- Job: carry the winding and the magnetic flux of an external-rotor fan motor. 20,000 a year.
- Datum: motor axis.
- Rotor: ten magnet poles, inner radius 56.8 mm, 64 mm long. Field in the gap about 0.36 T, 129 Hz.
- Stator tube: 52 ±0.01 mm across for 32 mm from a shoulder, then 51.7 mm. A groove along it narrows from 5.6 mm wide at the front to 4.5 mm at the shoulder; its floor is 24.2 to 24.7 mm from the axis.
- Winding: twelve coils, each 120 turns of 0.67 mm wire, laid by a needle that needs a 2 mm lane. The bare steel must not touch the wire.
- A plastic end plate on each face locates by three 2.2 mm pegs, 3 mm long, on a 30.8 mm radius, 120 degrees apart, one in line with the groove.
- Torque 5.4 N m, with peaks of 9 N m.

The flux alternates at 129 Hz, so the core is a stack of 0.5 mm electrical-steel laminations, stamped and interlocked, 60 mm long. An outside diameter of 112 mm leaves a 0.8 mm gap to the magnets.

Twelve teeth take the twelve coils. One tooth gathers flux over a 29.3 mm pitch, so at 8 mm wide it runs at 29.3 x 0.36 / 8 = 1.3 T. The yoke is 7 mm deep and carries about half of that flux each way. Each slot is about 280 mm² for 85 mm² of copper, which leaves room for insulation and the needle. Its mouth is 3 mm wide, so the 2 mm lane still passes after coating.

The bore is 51.92 mm, a 0.08 mm press fit on the tube. A key 4 mm wide stands into the groove to set the angle and to stop the core if the press fit slips. Three 2.5 mm holes take the pegs. A 0.3 mm epoxy coat insulates slots, shoes and end faces; the bore stays bare. So do the peg holes, which are plugged for the coating: a coat would narrow them to 1.9 mm, too tight for the 2.2 mm pegs.

CAD program (CadQuery, mm):

```python
"""Core."""

import math
import cadquery as cq

teeth = 12
core_r = 56
core_length = 60
core_fit = 0.08
yoke_x, shoe_x, tooth_w, slot_mouth = 33, 52, 8, 3
peg_r = 30.8
peg_d = 2.5
tube_d = 52
key_w, key_x = 4, 25


def polar(r, angle):
    return r * math.cos(math.radians(angle)), r * math.sin(math.radians(angle))


pegs = [polar(peg_r, k * 120) for k in range(3)]


def slot_side():
    """Half of the slot between two teeth, about x: its root, two corners and its tip."""
    c, s = polar(1, 180 / teeth)
    ends = (yoke_x, shoe_x)
    corners = [(x * c + tooth_w / 2 * s, tooth_w / 2 * c - x * s) for x in ends]
    root, tip = ((x / c, 0) for x in ends)
    return root, *corners, tip


def slot_plan():
    root, *corners, tip = slot_side()
    return [root, *corners, tip, *[(x, -y) for x, y in corners[::-1]]]


key = (
    cq.Workplane("XY")
    .center((key_x + yoke_x) / 2, 0)
    .rect(yoke_x - key_x, key_w)
    .extrude(core_length / 2, both=True)
    .edges("|Z")
    .fillet(0.3)
)

mouth = cq.Workplane("XY").box(12, slot_mouth, core_length).translate((shoe_x, 0, 0))
slot = (
    cq.Workplane("XY")
    .polyline(slot_plan())
    .close()
    .extrude(core_length / 2, both=True)
    .union(mouth)
)

core = (
    cq.Workplane("XY")
    .circle(core_r)
    .circle((tube_d - core_fit) / 2)
    .extrude(core_length / 2, both=True)
    .union(key)
)
for k in range(teeth):
    core = core.cut(slot.rotate((0, 0, 0), (0, 0, 1), (k + 0.5) * 360 / teeth))

peg_holes = (
    cq.Workplane("XY")
    .pushPoints(pegs)
    .circle(peg_d / 2)
    .extrude(core_length / 2, both=True)
)

result = core.cut(peg_holes)
```
